A toy car stands up into a robot; this piece is the robot's fixed legs and feet, and carries the hinges. Datum: x middle, y rearward from the rear axle, z above the road, mm.

Requirements:
- Sits on a floor at z 4.4, with screw wells at (±12.2, −28.5), seat z 9, for 2.2 × 8 screws.
- Holds two 2.5 × 35.8 cross pins, each with a rolled knurl 0.2 over the wire, at (y, z) = (−28.5, 28.5) and (−17.1, 31.5). Torso and roof lugs between them are 28.4 wide.
- Standing, the torso's heels stop at z 23, x ±10.6 to ±14.2. At worst each presses 52 N at y −22.3 and lifts the front pin equally.
- Folded, a hook moving rearward to release pulls up 1.5 N at y −54, z 16.5, in a window 5.2 wide.
- Folding ends where a rib in the torso, 1.1 wide, meets the catch's top at y −54.8 to −56.1, z 18. On release, a wedge ahead of the hook rides up the catch's front slope and lifts the torso.
- Roller, 11 across and 3.8 wide; its axle, 2 × 8, at y −45.5, rises from z 5.5 to 6.9.
- A motor 15.4 wide, top z 20.5, reaches forward to y −27.
- 300,000 yearly.

Hinges, stop and catch must keep their places relative to each other, so they are all in one ABS moulding. Side pins in the mould form the pin holes.

The body is a hollow block with 1.2 walls, open below and behind; under the towers and heel pads its roof is 3 thick. The motor's nose fits under its roof with 0.3 to spare.

Two towers, 3.4 thick at the root, stand 0.3 outside the torso. Their 2.48 holes fit the pins closely, and the knurl on each pin holds it. Over the front pin about 2.3 mm of wall remains, so 52 N shears it at 52 / (2 × 2.3 × 3.3) = 3.4 MPa. Pads beside the towers take the heels directly over the block.

The catch is a post between the toes, about 4.3 wide at its lip and 5.4 at its foot, with webs behind it. Its lip points rearward, and its top slopes so that the hook is pushed aside on closing. A flat on the top stops the folded torso.

The roller's axle rises in notches 2.2 wide that end at z 7.9. Shins, pistons and toe plates give the look of legs.

The model, in FreeCAD:

```python
"""Legs."""

import math
import FreeCAD as App
import Part
from FreeCAD import Vector

THIN_WALL = 1.2
DRAFT = 1
PLAY = 0.2  # in a running fit
GRIP = 0.02  # a hole that holds is this much under its pin; a rolled knurl, 0.2 over the wire, does the holding and passes no other hole
LEAD = 0.3  # chamfer at the mouth of a bore
PIN_D, JOURNAL_D = 2, 2.5  # the roller's axle, and the cross pins
RUN_D = PIN_D + PLAY
PILOT_D = 1.7
BOSS_D = 4.4
ROLLER_FLOAT = 1.4  # it can rise this much in its notches, so that the folded car runs on its four tyres
ROLLER_D = 11
ROLLER_Y = -45.5
ROLLER_NOTCH_Z = (ROLLER_D + PIN_D) / 2 + ROLLER_FLOAT
HIP = (-28.5, 28.5)
WAIST = (-92, 18)  # torso to chest
NECK = (-85.5, 25)  # chest to roof and head
FOLD = 98  # the torso's swing
LONG_PIN_L = 35.8


def swung(point, centre, angle):
    """A point of an outline turned about a centre, counter-clockwise."""
    u, v, a = point[0] - centre[0], point[1] - centre[1], math.radians(angle)
    return (centre[0] + u * math.cos(a) - v * math.sin(a), centre[1] + u * math.sin(a) + v * math.cos(a), *point[2:])


def moved(point, by):
    return (point[0] + by[0], point[1] + by[1])


WAIST_UP = swung(WAIST, HIP, -FOLD)
LIFT = (WAIST_UP[0] - WAIST[0], WAIST_UP[1] - WAIST[1])  # the chest's way from car to robot
DECK_PIVOT = moved(NECK, ((LIFT[0] + LIFT[1]) / 2, (LIFT[1] - LIFT[0]) / 2))  # a quarter turn about it lifts the neck as far
RECESS = 0.5
FLOOR_Z = 3.2
FLOOR_TOP = FLOOR_Z + THIN_WALL
FOOT = [(2.2, -54.8, 2), (4.2, -56.5, 2), (10.4, -56.5, 2), (12.4, -53.5, 3), (14.6, -38, 3), (14.6, -32), (2.2, -32)]
FOOT_SIDE = [(-58, 0), (-58, 7.2), (-30, 13), (-30, 0)]
FOOT_PLATE, FOOT_ROUND = [(4.6, -53.2, 0.5), (9.4, -53.2, 0.5), (12, -39.5, 0.5), (4.1, -39.5, 0.5)], 1
LEGS_TOP = 22
LEGS_PLAN = [(20, -21.8), (20, -31.6, 1), (14, -33.6)]
SHIN = [(-38, FLOOR_TOP), (-37.2, 11), (-34.2, LEGS_TOP, 1), (-30, LEGS_TOP), (-30, FLOOR_TOP)]
SHIN_X = (3.6, 14.6)
PISTONS = [(8, 3.2), (11.9, 2)]  # x and diameter
PISTON_STEPS = [(-37, 10, 14.2), (-36.1, 13, 17.2), (-35.2, 16, 20.2)]  # y, from z, to z
LEDGE = [(-36.9, FLOOR_TOP), (-36.6, 15.6, 0.5), (-33, 16.2), (-33, FLOOR_TOP)]
TOWER_X, TOWER_BRACKET_Z = (14.5, LONG_PIN_L / 2), 19
TOWER = [(-32.2, LEGS_TOP - 0.5), (-22, LEGS_TOP - 0.5), (-14.4, 29.5, 2.5), (-14.8, 34, 2.5), (-20, 34, 2.5), (-31.4, 31.4, 3)]
HEEL_PAD = (10.6, 15, -25.4, -22.1)
HEEL_Z = 23
LEG_SCREW, LEG_SCREW_Z = (12.2, -28.5), 9
POST_W, POST_Y = 4.4, (-57.9, -55)  # the catch between the toes
POST_SPREAD, POST_TAPER = 0.5, 2.5  # wider by this at each side of its foot; degrees
POST_WEB, POST_WEB_X = [(-57.7, FLOOR_TOP), (-57.3, 10, 1), (-53, 10, 2), (-49, 8.4), (-49, FLOOR_TOP)], (2.3, 4.4)
POST_LIP = [(-36.8, 56.4), (-36.8, 54.8), (-36.4, 54.8), (-35.1, 56), (-35.1, 57.3), (-36, 59.1)]  # as it lies in the torso


def spot(axis, u, v, w):
    """The point (u, v) of an outline, at w along the axis."""
    return Vector(*{"x": (w, u, v), "y": (u, w, v), "z": (u, v, w)}[axis])


def whole(half):
    """A symmetric outline from its half at +x."""
    return [*half, *[(-p[0], *p[1:]) for p in reversed(half) if p[0]]]


def oblong(u0, u1, v0, v1, radius=0):
    return [(u0, v0, radius), (u1, v0, radius), (u1, v1, radius), (u0, v1, radius)]


def inset(corners, by):
    """The outline drawn in all round."""
    points = [Vector(p[0], p[1], 0) for p in corners]
    way = math.copysign(1, sum(a.cross(b).z for a, b in zip(points, points[1:] + points[:1])))
    out = []
    for k, (p, corner) in enumerate(zip(points, corners)):
        a, b = (p - points[k - 1]).normalize(), (points[(k + 1) % len(points)] - p).normalize()
        q = p + Vector(0, 0, way).cross(a + b) * (by / (1 + a.dot(b)))
        radius = corner[2] if len(corner) > 2 else 0
        out.append((q.x, q.y, radius and max(radius - by * math.copysign(1, way * a.cross(b).z), 0.1)))
    return out


def outline(axis, corners, at):
    """The wire of an outline, with its corner radii. at: its place on the axis."""
    points, bends = [Vector(p[0], p[1], 0) for p in corners], []
    for k, (p, corner) in enumerate(zip(points, corners)):
        a, b = points[k - 1] - p, points[(k + 1) % len(points)] - p
        if len(corner) < 3 or not corner[2]:
            bends.append([p])
            continue
        half = a.getAngle(b) / 2
        run = min(corner[2] / math.tan(half), 0.49 * a.Length, 0.49 * b.Length)
        a.normalize()
        b.normalize()
        middle = (a + b).normalize() * (run * (1 - math.sin(half)) / math.cos(half))
        bends.append([p + a * run, p + middle, p + b * run])
    bends = [[spot(axis, p.x, p.y, at) for p in bend] for bend in bends]
    edges = []
    for bend, following in zip(bends, bends[1:] + bends[:1]):
        if len(bend) > 1:
            edges.append(Part.Arc(*bend).toShape())
        edges.append(Part.LineSegment(bend[-1], following[0]).toShape())
    return Part.Wire(edges)


def prism(axis, corners, start, end, draft=0):
    """An outline extruded from start to end; with draft it narrows toward the end."""
    if not draft:
        return Part.Face(outline(axis, corners, start)).extrude(spot(axis, 0, 0, end - start))
    narrow = inset(corners, abs(end - start) * math.tan(math.radians(draft)))
    return Part.makeLoft([outline(axis, corners, start), outline(axis, narrow, end)], True, True)


def rod(axis, centre, d, start, end, draft):
    """A round boss or hole, d across at its start; it narrows toward the end."""
    length = abs(end - start)
    far_r = d / 2 - length * math.tan(math.radians(draft))
    return Part.makeCone(d / 2, far_r, length, spot(axis, *centre, start), spot(axis, 0, 0, end - start))


def bore(axis, centre, d, start, end):
    """A hole with a lead-in where it starts."""
    length, r = abs(end - start), d / 2
    base, way = spot(axis, *centre, start), spot(axis, 0, 0, math.copysign(1, end - start))
    mouth = Part.makeCone(r + LEAD + 0.1, r, LEAD + 0.1, base - way * 0.1, way)
    return mouth.fuse(Part.makeCylinder(r, length - LEAD, base + way * LEAD, way))


def blade(profile, xs, root, tip, draft=0.6):
    """A rib with a side profile, between two x at its root and thinner toward its tip; root and tip are heights."""
    ys = [p[0] for p in profile]
    return prism("x", profile, xs[0] - 1, xs[1] + 1).common(prism("z", oblong(*xs, min(ys) - 2, max(ys) + 2), root, tip, draft))


def pair(*shapes):
    """The shapes and their mirror images on the other side."""
    return [*shapes, *(s.mirror(Vector(0, 0, 0), Vector(1, 0, 0)) for s in shapes)]


def pilot(axis, centre, start, end):
    """The cored hole in which a screw forms its thread."""
    return rod(axis, centre, PILOT_D + 0.04, start, end, 0.6)


def legs_room(depth):
    """The hollow of the legs, depth under their outside; it is open below and behind."""
    low = FLOOR_TOP - 1
    block = prism("z", inset(whole([(LEGS_PLAN[0][0], -15), *LEGS_PLAN[1:]]), depth), low, LEGS_TOP - depth, DRAFT)
    sole = prism("z", inset(FOOT[:5] + [(x, y + 3) for x, y in FOOT[5:]], depth), low, 13, DRAFT)
    sole = sole.common(prism("x", inset(FOOT_SIDE, depth), 0, 20))
    shin = blade(inset([(SHIN[0][0], 0), *SHIN[1:3], (-27, LEGS_TOP), (-27, 0)], depth), (SHIN_X[0] + depth, SHIN_X[1] - depth), low, LEGS_TOP, DRAFT)
    ledge = prism("x", inset([(LEDGE[0][0] - 0.1, 0), LEDGE[1], (-27, LEDGE[2][1]), (-27, 0)], depth), -SHIN_X[1] / 2, SHIN_X[1] / 2)
    return block.fuse([ledge, *pair(sole, shin)])


def post_profile():
    """The catch between the toes; its lip points back, toward the roller's slot."""
    return [(POST_Y[0], FLOOR_TOP), (POST_Y[1], FLOOR_TOP), *(swung(p, HIP, FOLD) for p in POST_LIP)]


def foot():
    shoe = prism("z", FOOT, FLOOR_TOP, 14, 3).common(prism("x", FOOT_SIDE, 0, 20))
    top = max(shoe.Faces, key=lambda f: f.CenterOfMass.z)
    return shoe.makeFillet(FOOT_ROUND, top.Edges)


legs = prism("z", whole(LEGS_PLAN), FLOOR_TOP, LEGS_TOP, DRAFT)
# Shins with their pistons, and the ledge between them
legs = legs.fuse(pair(blade(SHIN, SHIN_X, FLOOR_TOP, LEGS_TOP + 1, DRAFT)))
for y, low, high in PISTON_STEPS:
    legs = legs.fuse(pair(*[rod("z", (x, y + d / 2 - 0.9), d, low - 1, high, 2) for x, d in PISTONS]))
legs = legs.fuse(prism("x", LEDGE, -SHIN_X[0] - 0.5, SHIN_X[0] + 0.5))
# Feet with their top plates, and the catch
legs = legs.fuse(pair(foot()))
plate = prism("z", FOOT_PLATE, 6, 13).common(prism("x", [(y, z + RECESS) for y, z in FOOT_SIDE], 0, 20))
legs = legs.fuse(pair(plate))
legs = legs.fuse(blade(post_profile(), (-POST_W / 2 - POST_SPREAD, POST_W / 2 + POST_SPREAD), FLOOR_TOP, 20, POST_TAPER))
legs = legs.fuse(pair(blade(POST_WEB, POST_WEB_X, FLOOR_TOP, 11)))
bracket = prism("z", oblong(HEEL_PAD[0], 30, -40, -10), TOWER_BRACKET_Z, LEGS_TOP, -DRAFT)
legs = legs.cut(legs_room(THIN_WALL).cut(pair(bracket, rod("z", LEG_SCREW, BOSS_D, LEG_SCREW_Z, LEGS_TOP, -0.6))))
legs = legs.cut(pair(pilot("z", LEG_SCREW, LEG_SCREW_Z, LEG_SCREW_Z + 10)))
# Bearing notches for the roller, closed by the floor
legs = legs.cut(prism("x", oblong(ROLLER_Y - RUN_D / 2, ROLLER_Y + RUN_D / 2, 0, ROLLER_NOTCH_Z, 1), -4.4, 4.4))
# Towers for hip pin and deck pin, and pads for the torso's heels
legs = legs.fuse(pair(blade(TOWER, TOWER_X, LEGS_TOP - 1, 35)))
legs = legs.fuse(pair(prism("z", oblong(*HEEL_PAD), LEGS_TOP, HEEL_Z, 3)))
legs = legs.cut(pair(*[bore("x", centre, JOURNAL_D - GRIP, TOWER_X[1] - 0.1, 0) for centre in (HIP, DECK_PIVOT)]))

result = legs.removeSplitter()
Part.show(result)
```
